Two of these carry a compressor's motor-pump unit above its horizontal air tank. Heights are from the tank's axis, and widths from its upright middle plane.

- Below: the tank's steel shell, 120 mm outside radius, to which the bracket is welded.
- Above: two rubber mounts, 28 mm across, standing at 145 mm height and 48 mm either side. Each has an M6 stud that reaches 12 mm down and takes a nut from below.
- At the side: a flat steel plate is welded against the bracket's upright outer face, 68 mm from the middle.
- Load: half the pump's weight, with shocks in handling; allow 110 N, shared by the two mounts.
- Number: 40,000 a year.

The bracket is a bridge bent from one strip of mild steel S235, 25 x 3 mm. A progressive die pierces, cuts and bends it, which suits 40,000 a year and needs no welding of its own.

The uprights' outer faces stand 68 mm from the middle, where the plate wants them. Below them, 12 mm toes splay out by 20 degrees and end on the shell for the weld. All bends have a 4 mm inside radius, more than the strip's thickness, so the steel does not crack.

Two 7 mm holes take the M6 studs. Under them the shell lies 32 mm below the strip, enough for stud, nut and spanner. Taking the top as simply supported, each mount's 55 N acts 18.5 mm from an upright. That gives 1.0 N m, or 38 MPa across a hole. The bracket is powder-coated with the tank.

CAD program (CadQuery, mm):

```python
"""Pump bracket."""

from math import cos, radians, sin, sqrt, tan
import cadquery as cq

TANK_R = 120
STRAP_T, STRAP_R = 3, 4
BRACKET_Y, BRACKET_Z, BRACKET_W, TOE_Z, TOE_LEAN = 68, 145, 25, 110, 20
MOUNT_Y = 48
MOUNT_D = 7


def onto_tank(knee, lean):
    """The end corners (outer, inner) of a strap that leaves its knee (y, z) at lean degrees to the upright and stops on the shell."""
    way = cq.Vector(sin(radians(lean)), -cos(radians(lean)))
    across = cq.Vector(-way.y, way.x) * (STRAP_T / 2)
    corners = [cq.Vector(*knee) + across, cq.Vector(*knee) - across]
    lengths = []
    for corner in corners:
        ahead = -corner.dot(way)
        lengths.append(ahead - sqrt(ahead**2 - corner.Length**2 + TANK_R**2))
    ends = [corner + way * min(lengths) for corner in corners]
    return [(end.x, end.y) for end in ends]


def mirrored(half):
    return [(-y, z) for y, z in reversed(half)] + half


TOE_AT = (BRACKET_Y - STRAP_T / 2, TOE_Z)
END_OUT, END_IN = onto_tank(TOE_AT, TOE_LEAN)

# Sharp corners of the strap's two skins, as (y, z)
MITRE = STRAP_T / 2 * tan(radians(TOE_LEAN / 2))
TOP_OUT = (BRACKET_Y, BRACKET_Z)
TOP_IN = (BRACKET_Y - STRAP_T, BRACKET_Z - STRAP_T)
TOE_OUT = (BRACKET_Y, TOE_Z + MITRE)
TOE_IN = (BRACKET_Y - STRAP_T, TOE_Z - MITRE)

outer = mirrored([TOP_OUT, TOE_OUT, END_OUT])
inner = mirrored([TOP_IN, TOE_IN, END_IN])


def round_bends(body, corners, radius):
    """Round the edges across the strap at corners (y, z), on both sides of the middle."""

    def at_corner(edge):
        c = edge.Center()
        return any(abs(abs(c.y) - y) < 0.01 and abs(c.z - z) < 0.01 for y, z in corners)

    return body.edges("|X").filter(at_corner).fillet(radius)


bracket = (
    cq.Workplane("YZ", origin=(-BRACKET_W / 2, 0, 0))
    .polyline(outer + inner[::-1])
    .close()
    .extrude(BRACKET_W)
)
bracket = round_bends(bracket, [TOP_OUT, TOE_IN], STRAP_R + STRAP_T)
bracket = round_bends(bracket, [TOP_IN, TOE_OUT], STRAP_R)

result = (
    bracket.copyWorkplane(cq.Workplane("XY", origin=(0, 0, BRACKET_Z)))
    .pushPoints([(0, -MOUNT_Y), (0, MOUNT_Y)])
    .hole(MOUNT_D, 2 * STRAP_T)
)
```
